- Drives the strain wave gear of a robot wrist joint, with cables passing through its middle.
- Datum: the rear face of the gear's wave generator; plus is toward the rear. The generator has a Ø22 bore, 4 deep, and clearance holes for four M2.5 screws on Ø28.
- A fixed plate begins at 6.5. Its seal, 22 × 30 × 4, runs at 7.7 to 11.7.
- Front bearing 20 × 32 × 7 from 12. Rotor with Ø19 bore from 19 to 39. Rear bearing 17 × 26 × 5 from 44. All of these go on from the rear.
- A brake hub with a Ø16.97 bore is pressed on from 49 to 57.
- A Ø13 cable tube runs through the middle at another speed; a 13 × 19 × 3 seal closes the front between them.
- Torque 0.94 N m at peak, 0.85 N m from the brake. 3030 rpm, grease at the front.
- 900 needed yearly.

Torque hardly loads this shaft. At the thin rear end, Ø17 over a Ø14 bore, the brake's 0.85 N m gives under 2 MPa. The hub's press fit, 0.04 on the diameter, loads that end far more: up to 490 MPa round the bore, against a yield point of 650 or more. That holds, so wear under the seal and true running decide instead.

I turn it from quenched and tempered 42CrMo4. The seal's track can be induction-hardened, and nose, track and journals are ground.

The diameters fall toward the rear: 22 for the seal, 20.01 for the front bearing, 18.95 for the rotor and 17.01 for the rear bearing and brake hub. The front bearing and the rotor pass freely over the seats behind their own; the rear bearing is pressed along the hub's seat. The bearing seats are 0.01 over size for a light press; the rotor's seat leaves 0.025 a side for glue.

The seal's track has only a small lead-in, because the front bearing needs the shoulder: behind the 0.3 chamfer stands a square edge of Ø21.4, and the lip, about Ø21 when free, would catch on it and be cut. A lead-in down to Ø20.8 would clear the lip, but leave the bearing a shoulder of 0.4 a side, of which its own rounded corner takes 0.3. So I have the plate with its seal put on over a thin, greased sleeve, which sits on the front bearing's seat and tapers up to Ø22.1. Then the sleeve comes off, and the front bearing is pressed in between shaft and plate, by both rings at once, so that no force passes through its balls.

The flange is Ø34 and 5 thick, tapped through for the M2.5 screws, and stays 1.5 off the fixed plate. A Ø21.99 nose centres the wave generator and houses the tube's seal in a 3.5 deep counterbore. The Ø14 bore leaves 0.5 round the cable tube.

The model, in build123d:

```python
"""Small motor shaft. z runs along its axis toward the rear; the brief's datum lies at z = -40."""

import math
from types import SimpleNamespace
from build123d import *

PILOT = 0.01
RACE_FIT = 0.005
BOND = 0.025
LEAD = 0.5  # lead-in chamfer
BAND = 0.5
WASHER = 0.5  # sealing washer under a cap screw
PITCH = {1.6: 0.35, 2: 0.4, 2.5: 0.45, 3: 0.5, 4: 0.7, 5: 0.8, 6: 1}
LARGE = SimpleNamespace(
    name="Large",
    r=74.5, mouth=-85.5, top=70.5, port=84, blend=6,
    barrel=[(74.5, -85.5), (74.6, -70), (75.3, -50), (76.6, -25), (77.6, 5), (77.2, 36), (76.2, 60), (75.1, 97.5)],
    crown=97.5, cap_round=7, dish_r=58, dish=2.5, cap_screw=(4, 12), cap_boss=4.5, cap_circle=67.5, cap_bore=7.5,
    ring_end=-96.5, ring=10.5, band=10, port_ring=6,
    # Spigots, and all that the shells hide
    spigot_r=65, spigot_play=0.04, spigot_bore=58, spigot=10.3, port_bore=58, ring_screw=(4, 16), ring_screws=32, dowel=(3, 10), dowel_circle=61.2, dowel_out=4.5, link_seal=(127, 1.5), seal_corner=1.8,
    mouth_r=71.5, mouth_deep=8, room_r=71, port_room=66, rim_r=63.5, rim=52, cap_room=70.3, roof=92.5, boss_r=5.5, cap_seal=(143, 1.5), seal_groove=(2, 1.15),
    gear_r=71, gear=-79, spline_r=55, pilot_r=44, pilot=3, race=-58, hat=-36, brim=4, register=2.5, seal_wide=8, cam_r=40, cam=-75, web=-66, coupling=-60,
    gear_screw=(5, 40), gear_circle=66, out_screw=(5, 16), out_circle=50, wave_screw=(4, 12), wave_circle=24.5,
    plate=-32, seat=-27, ledge=-10.5, case_r=60, nose_r=30, nose=-45, plate_pilot=3,
    stator_r=57.5, air_r=35, stack=(-19, 7), winding=6, slots=18, poles=20, rotor_bore=19,
    flange_r=29, flange=8, shaft_bore=14, shaft_end=35, tube_r=13, tube_bore=10.5,
    front_seal=(42, 50, 4), front_bearing=(40, 52, 7), front_at=-38, rear_bearing=(35, 47, 7), rear_at=14,
    tube_seal=(26, 34, 4), tube_bearing=(25, 32, 4), spring=1,
    floor=24, well_r=49.5, wall_r=56, cover_r=57.5, cover=40, skirt_r=33, post_circle=52.5, post=(3, 18), cover_dowel_d=3,
    disc_r=32.5, disc=25, star=28.5, star_thick=2, star_bore=28.5, root_r=33, tip_r=40.5, tooth=5,
    slip_screw=(3, 12), slip_circle=25, slip_spring=(63, 54, 3.2), spring_free=9.8, spring_strip=0.5, spring_turns=3, slip_thick=1.5, slip_force=205,
    hub_r=21, code_r=27, code_bore=20, code=44, code_thick=3, code_screws={"motor": (2, 6), "output": (2, 10)},
    pin_d=5, pin_circle=38.5, bush=(8, 12), stroke=3, coil_r=8, coil=24, knob=(12, 3), knob_room=6, lead_circle=45, lead_d=6, wire_d=2.5,
    board_r=61, board_hole=11, riser=(60.2, 63.4), risers=(-2.85, 2.85, 11), port_notch=(46, 19.5), loop=47,
    bus_plug=(34, 12.2, 13.5), bus_columns=(-2.85, 2.85), bus_rows=(3.9, 9.6), bus_mouth=12, port_plug=(47, 0, 0), port_signal=40, motor_plug=(34, 17.9, 13.5),
    bus_holes=[(-19.3, 0, 3), *[(x, y, 1.8) for x in (-26.6, -32.1) for y in (-2.85, 2.85)]],
    motor_holes=[(-19.3, -5.7, 3), (-19.3, 5.7, 3), *[(x, y, 1.8) for x in (-26.6, -32.1) for y in (-5.7, 0, 5.7)]],
    ratio=121, rated=281, peak=459, speed=120)  # the reducer's limits, on average over a cycle and at each start; the motor could hold 4 N m x 121 x 0.75 = 363
SMALL = SimpleNamespace(
    name="Small",
    r=45, mouth=-55, top=40.5, port=51.5, blend=4,
    barrel=[(45, -55), (45.1, -44), (45.7, -28), (46.6, 0), (46.4, 18), (45.9, 34), (45.1, 61)],
    crown=61, cap_round=5, dish_r=30.5, dish=2, cap_screw=(3, 8), cap_boss=2, cap_circle=38.5, cap_bore=6,
    ring_end=-63.5, ring=8, band=7.5, port_ring=2.5,
    # Spigots, and all that the shells hide
    spigot_r=39.5, spigot_play=0.03, spigot_bore=34.5, spigot=7.8, port_bore=31, ring_screw=(3, 10), ring_screws=16, dowel=(2, 8), dowel_circle=37, dowel_out=2.4, link_seal=(77, 1), seal_corner=1.15,
    mouth_r=42.5, mouth_deep=4.5, room_r=41.5, port_room=39.5, rim_r=35.5, rim=28, cap_room=41, roof=57, boss_r=4.5, cap_seal=(84, 1), seal_groove=(1.5, 0.75),
    gear_r=40, gear=-51, spline_r=30, pilot_r=23, pilot=2, race=-40, hat=-25, brim=3, register=2, seal_wide=6, cam_r=20.5, cam=-48.5, web=-44, coupling=-40,
    gear_screw=(3, 25), gear_circle=37, out_screw=(3, 10), out_circle=27, wave_screw=(2.5, 8), wave_circle=14,
    plate=-22.5, seat=-20, ledge=-10, case_r=33, nose_r=18.5, nose=-33.5, plate_pilot=2,
    stator_r=30, air_r=18.5, stack=(-15, -1), winding=4, slots=12, poles=14, rotor_bore=9.5,
    flange_r=17, flange=5, shaft_bore=7, shaft_end=17, tube_r=6.5, tube_bore=5,
    front_seal=(22, 30, 4), front_bearing=(20, 32, 7), front_at=-28, rear_bearing=(17, 26, 5), rear_at=4,
    tube_seal=(13, 19, 3), tube_bearing=(12, 18, 4), spring=0.8,
    floor=11, well_r=27.5, wall_r=32.75, cover_r=33, cover=20, skirt_r=18.3, post_circle=30, post=(2.5, 12), cover_dowel_d=2.5,
    disc_r=18, disc=11.5, star=13, star_thick=1.5, star_bore=15.5, root_r=18.5, tip_r=22.9, tooth=3,
    slip_screw=(2, 6), slip_circle=13.5, slip_spring=(35, 29.5, 1.5), spring_free=5.2, spring_strip=0.35, spring_turns=2, slip_thick=1, slip_force=60,
    hub_r=11, code_r=14, code_bore=10.5, code=23.5, code_thick=2.5, code_screws={"motor": (1.6, 3), "output": (1.6, 8)},
    pin_d=3, pin_circle=22.2, bush=(6, 8), stroke=2, coil_r=6, coil=18, knob=(8, 2), knob_room=4, lead_circle=25, lead_d=3, wire_d=1.6,
    board_r=34.5, board_hole=6.5, riser=(33.3, 36.9), risers=(1.6, 3.3, 5, 7), port_notch=(24.5, 15.5), loop=27,
    bus_plug=(19.8, 12.7, 8), bus_columns=(-3, 0, 3), bus_rows=(2.3, 5.3), bus_mouth=6.5, port_plug=(19.5, -3.2, 90), port_signal=14.5, motor_plug=(17, 12.7, 5.6),
    bus_holes=[(-11.7, 0, 3)], motor_holes=[(-11.65, 0, 3)],
    ratio=101, rated=45, peak=70, speed=180)  # rated: 0.6 N m x 101 x 0.75; the peak is the reducer's limit
SEAM_SLANT = 8  # the seam under a cap rises toward the port
GEAR_SCREWS = 12
OUT_SCREWS = 16
WAVE_SCREWS = 4
COVER_THICK = 3
BOARD_THICK = 1.6
READER_THICK = 2
READER_GAP = 0.5
POST_ANGLE, BRAKE_ANGLE, MOTOR_ANGLE, CODE_ANGLE, DOWEL_ANGLE = 60, 120, 225, 40, 90
FOOT = 2
LINING = 0.5
HEAT_CIRCLE = 44.5
HEAT_ANGLE = -38
HEAT_FLOOR = 5
HEAT_GAP = 0.75
FUSE_AT = (-33.6, 11)
BUNDLE_WIDE, WIRE_GAP = 7, 0.1  # the harness lies in two layers, with the control cable at their side
for s in (LARGE, SMALL):
    s.band_r = s.r - BAND
    s.ring_top = s.ring_end + s.ring
    s.dowel_in = s.dowel[1] - s.dowel_out
    s.cover_dowel = (s.cover_dowel_d, s.dowel[1])
    s.flange_out = s.gear_r - 0.25
    s.deck = s.cover + COVER_THICK
    s.code_top = s.code + s.code_thick
    s.reader = s.code_top + READER_GAP
    s.tube_end = s.reader + READER_THICK + READER_GAP + s.code_thick
    s.board = s.deck + s.post[1]
    s.board_top = s.board + BOARD_THICK
    s.rear_top = s.rear_at + s.rear_bearing[2]
    s.cap_r, s.skirt = s.barrel[-1][0], s.barrel[-2]
    s.seal_r = sum(s.cap_seal) / 2
    s.star_top = s.star + s.star_thick
    s.slip_seat = s.star_top + LINING
    s.spring_seat = s.slip_seat + s.slip_thick
    s.spring_top = s.spring_seat + s.slip_spring[2]
    s.bundle = (2 * (s.wire_d + WIRE_GAP), BUNDLE_WIDE)
    s.guide = s.deck - s.bush[1]
    s.foot_circle = s.skirt_r + 3
    s.coil_feet = s.coil_r + 2.5


def polar(r, angle, z=0):
    return Vector(r * math.cos(math.radians(angle)), r * math.sin(math.radians(angle)), z)


def circle_of(count, r, z, start=0, down=False):
    """Places on a bolt circle. Their z points out of the work, as a screw's does."""
    return [Pos(polar(r, start + 360 * k / count, z)) * Rot(180 * down, 0, 0) for k in range(count)]


def radial(r, z, angle):
    return Rot(0, 0, angle) * Pos(r, 0, z) * Rot(0, 90, 0)


def path(points):
    """An outline with its corners rounded: (radius, z, arc), where arc leads to that point and is positive to the left."""
    out = [(*points[0][:2], 0)]
    for before, corner, after in zip(points, points[1:], points[2:]):
        if len(corner) == 2:
            out.append((*corner, 0))
            continue
        at = Vector(corner[:2])
        a, b = (at - Vector(before[:2])).normalized(), (Vector(after[:2]) - at).normalized()
        turn = math.atan2(a.cross(b).Z, a.dot(b))
        back = corner[2] * math.tan(abs(turn) / 2)
        out += [(*tuple(at - a * back)[:2], 0), (*tuple(at + b * back)[:2], math.copysign(corner[2], turn))]
    return [*out, (*points[-1][:2], 0)]


def section(outside, inside=()):
    """The half section between two outlines, both given from below upward."""
    points = path([*outside, *inside[::-1], outside[0]])
    with BuildSketch(Plane.XZ) as sketch:
        with BuildLine():
            for a, b in zip(points, points[1:]):
                if math.dist(a[:2], b[:2]) > 1e-6:
                    RadiusArc(a[:2], b[:2], -b[2]) if b[2] else Line(a[:2], b[:2])
        make_face()
    return sketch.sketch


def holes(places, d, depth, **more):
    """One kind of hole at several places. more: through, tap, thread, pitch, ream, sink (countersink), flat (bottom)."""
    return [SimpleNamespace(**{**dict(places=places, d=d, depth=depth, through=False, tap=0, ream=False, sink=0, flat=False), **more})]


def tapped(places, m, thread, through=False, pitch=None):
    pitch = pitch or PITCH[m]
    return holes(places, round(m - pitch, 2 if m < 4 else 1), thread + 2 * pitch * (not through), tap=m, thread=thread, pitch=pitch, through=through)


def drill(kinds):
    """Cuts the holes from the part that is being built."""
    for h in kinds:
        r, over = h.d / 2, 0.05
        wall = [(h.tap / 2, -h.thread), (h.tap / 2, over)] if h.tap else [(r, r - h.sink / 2), (h.sink / 2 + over, over)] if h.sink else [(r, over)]
        point = 0 if h.through or h.flat else 0.3 * h.d
        foot = [] if h.tap and h.through else [(r, -h.depth), (r, -h.thread)] if h.tap else [(r, -h.depth)]
        bit = Solid.revolve(section([(0, -h.depth - point), *foot, *wall, (0, over)]).face(), 360, Axis.Z)
        add([place * bit for place in h.places], mode=Mode.SUBTRACT)


def turned(outside, inside, kinds=()):
    """A piece that is only turned and drilled."""
    with BuildPart() as part:
        revolve(section(outside, inside), Axis.Z)
        drill(kinds)
    return part.part


def port_frame(s):
    return Location(Plane((s.port, 0, 0), x_dir=(0, 0, 1), z_dir=(1, 0, 0)))


def seam_frame(s):
    return Pos(0, 0, s.top) * Rot(0, -SEAM_SLANT, 0)


def cap_places(s, lift):
    """The three cap screws, each so far above the seam."""
    return [Pos(0, 0, p.position.X * math.tan(math.radians(SEAM_SLANT))) * p for p in circle_of(3, s.cap_circle, s.top + lift)]


def case_dowel(s):
    return Pos(polar(s.gear_circle, 180, s.seat)) * Rot(180, 0, 0)


def gear_places(s, z, down=True):
    return circle_of(GEAR_SCREWS, s.gear_circle, z, 180 / GEAR_SCREWS, down)


def out_places(s, z):
    return circle_of(OUT_SCREWS, s.out_circle, z, 180 / OUT_SCREWS, down=True)


def post_places(s, z):
    return circle_of(3, s.post_circle, z, POST_ANGLE)


def cover_dowel(s, z):
    return circle_of(1, s.post_circle, z, DOWEL_ANGLE)


def shaft_outside(s, stock=0.0):
    """stock lies on the nose, the seal's track and the two journals, which are ground.
    The front seal goes on over a tapered sleeve, before the front bearing, whose shoulder leaves no room for a full lead-in."""
    track, front, rear = (r + stock for r in (s.front_seal[0] / 2, s.front_bearing[0] / 2 + RACE_FIT, s.rear_bearing[0] / 2 + RACE_FIT))
    nose, rotor, back, bearing_top = track - RACE_FIT, s.rotor_bore - BOND, s.coupling + s.flange, s.front_at + s.front_bearing[2]
    return [(nose - 0.3, s.web), (nose, s.web + 0.3), (nose, s.coupling), (s.flange_r, s.coupling), (s.flange_r, back), (track, back),
            (track, s.front_at - LEAD), (track - 0.3, s.front_at), (front, s.front_at), (front, bearing_top - LEAD), (front - 0.3, bearing_top), (rotor, bearing_top),
            (rotor, s.rear_at), (rear, s.rear_at), (rear, s.shaft_end - LEAD), (rear - 0.3, s.shaft_end)]


def shaft_inside(s):
    seal, floor = s.tube_seal[1] / 2, s.web + s.tube_seal[2] + LEAD
    return [(seal + 0.3, s.web), (seal, s.web + LEAD), (seal, floor), (s.shaft_bore, floor), (s.shaft_bore, s.shaft_end)]


def wave_places(s, z):
    return circle_of(WAVE_SCREWS, s.wave_circle, z, down=True)


def shaft_holes(s):
    return tapped(wave_places(s, s.coupling), s.wave_screw[0], s.flange, through=True)


def slip_places(s, z):
    return circle_of(3, s.slip_circle, z)


def coil_frame(s, z):
    return Rot(0, 0, BRAKE_ANGLE) * Pos(s.pin_circle, 0, z)


def fine_places(s, z):
    """Two screws for the solenoid and two for the encoder's head."""
    return [coil_frame(s, z) * Pos(0, side * s.coil_feet, 0) for side in (1, -1)] + circle_of(2, s.foot_circle, z)


def heat_place(z):
    return Pos(polar(HEAT_CIRCLE, HEAT_ANGLE, z))


HEAT_HIGH = LARGE.post[1] - HEAT_GAP


def plugs(s):
    """Each plug on a drive board: the middle of its mouth, with x the way its cable leaves. Each has room in front to be drawn out."""
    at = lambda point, angle: Pos(point.X, point.Y, 0) * Rot(0, 0, angle)
    return {"bore": at(Vector(-s.bus_mouth, 0), 0),
            "port": at(Vector(s.port_plug[:2]), s.port_plug[2]),
            "bore control": at(Vector(1, s.bus_mouth + 1.5), -90),
            "port control": at(Vector(s.port_signal, s.risers[-1]), 0),
            "motor": at(polar(s.lead_circle, MOTOR_ANGLE) + Vector(3.2 * s.lead_d, 0), 180),
            "brake": at(polar(s.pin_circle, BRAKE_ANGLE) + Vector(s.coil_r + 6, 0), 180),
            "encoder": at(polar(s.loop - 0.5, CODE_ANGLE), CODE_ANGLE),
            "lamp": at(Vector(1, 27.5), 180)}


def code_seats(s):
    """Each code ring is clamped by a set screw, reached through the side port: the radius of its seat, and the screw's height."""
    return {"motor": (s.code_bore - PILOT, s.code + s.code_thick / 2), "output": (s.tube_bearing[0] / 2 + RACE_FIT, s.tube_end - s.code_thick / 2)}


def seats(s):
    """For each kind of piece in a module: what carries it, and its places in the module's frame."""
    here, lift = [Location()], lambda z: [Pos(0, 0, z)]
    socket = lambda *names: [Pos(0, 0, s.board_top) * plugs(s)[name] for name in names]
    tube_bearing = lift(s.code_top - s.tube_bearing[2])
    clamp = {which: [radial(seat + s.code_screws[which][1], z, 0)] for which, (seat, z) in code_seats(s).items()}
    large_only = {"heat block": [heat_place(s.deck)], "heat screw": [heat_place(s.deck + HEAT_FLOOR)], "heat pad": [heat_place(s.deck + HEAT_HIGH)], "fuse holder": [Pos(*FUSE_AT, s.board_top)]}
    return {
        "shell": {"housing": here, "port ring": [port_frame(s)], "casing dowel": [case_dowel(s) * Pos(0, 0, -s.dowel_in)], "motor casing": here, "stator": here, "wave spring": lift(s.rear_top),
                  "front plate": here, "shaft seal": lift(s.front_at - s.front_seal[2] - 0.3), "front bearing outer": lift(s.front_at), "rear bearing outer": lift(s.rear_at),
                  "flexspline": here, "output bearing outer": here, "reducer screw": gear_places(s, s.race),
                  "seam seal": [Pos(0, 0, s.mouth + s.mouth_deep + LEAD + s.seal_wide) * Rot(180, 0, 0)],
                  "cover dowel": cover_dowel(s, s.cover - s.dowel_in), "brake cover": here, "pin bush": [coil_frame(s, 0)], "lead bush": [Pos(polar(s.lead_circle, MOTOR_ANGLE))],
                  "solenoid": [coil_frame(s, s.deck)], "encoder head": here, "foot screw": fine_places(s, s.deck + FOOT),
                  "standoff": post_places(s, s.deck), "drive board": lift(s.board), "harness grommet": lift(s.board), "board screw": post_places(s, s.board_top),
                  "bus plug": socket("bore", "port"), "control plug": socket("bore control", "port control"),
                  "motor plug": socket("motor"), "brake plug": socket("brake"), "encoder plug": socket("encoder"),
                  "cap seal": [seam_frame(s) * Pos(0, 0, -s.seal_groove[1] / 2)], "cap washer": cap_places(s, s.cap_boss), "cap screw": cap_places(s, s.cap_boss + WASHER),
                  **(large_only if s is LARGE else {})},
        "rotor": {"motor shaft": here, "rotor": here, "front bearing inner": lift(s.front_at), "rear bearing inner": lift(s.rear_at), "tube seal": lift(s.web + LEAD),
                  "wave generator": here, "wave screw": wave_places(s, s.web), "brake hub": here, "brake star": lift(s.star), "brake lining": lift(s.star - LINING) + lift(s.star_top),
                  "slip plate": lift(s.slip_seat) + lift(s.spring_top), "slip spring": lift(s.spring_seat), "slip screw": slip_places(s, s.spring_top + s.slip_thick),
                  "motor code ring": here, "motor code screw": clamp["motor"], "tube bearing outer": tube_bearing},
        "output": {"output bearing inner": here, "circular spline": here, "output hub": here, "hub screw": out_places(s, s.ring_top)},
        "tube": {"cable tube": here, "tube bearing inner": tube_bearing, "output code ring": here, "output code screw": clamp["output"]},
        "pin": {"brake pin": [coil_frame(s, s.deck)]}}


for s in (LARGE, SMALL):
    s.seats = {kind: (carrier, places) for carrier, kinds in seats(s).items() for kind, places in kinds.items()}
    s.seam_seal = (2 * s.spline_r, 2 * s.gear_r, s.seal_wide)  # behind the seam's gap; its lip runs on the reducer's hardened output ring
    s.board_screw = (s.post[0], 6)
s = SMALL

result = turned(shaft_outside(s), shaft_inside(s), shaft_holes(s))
```
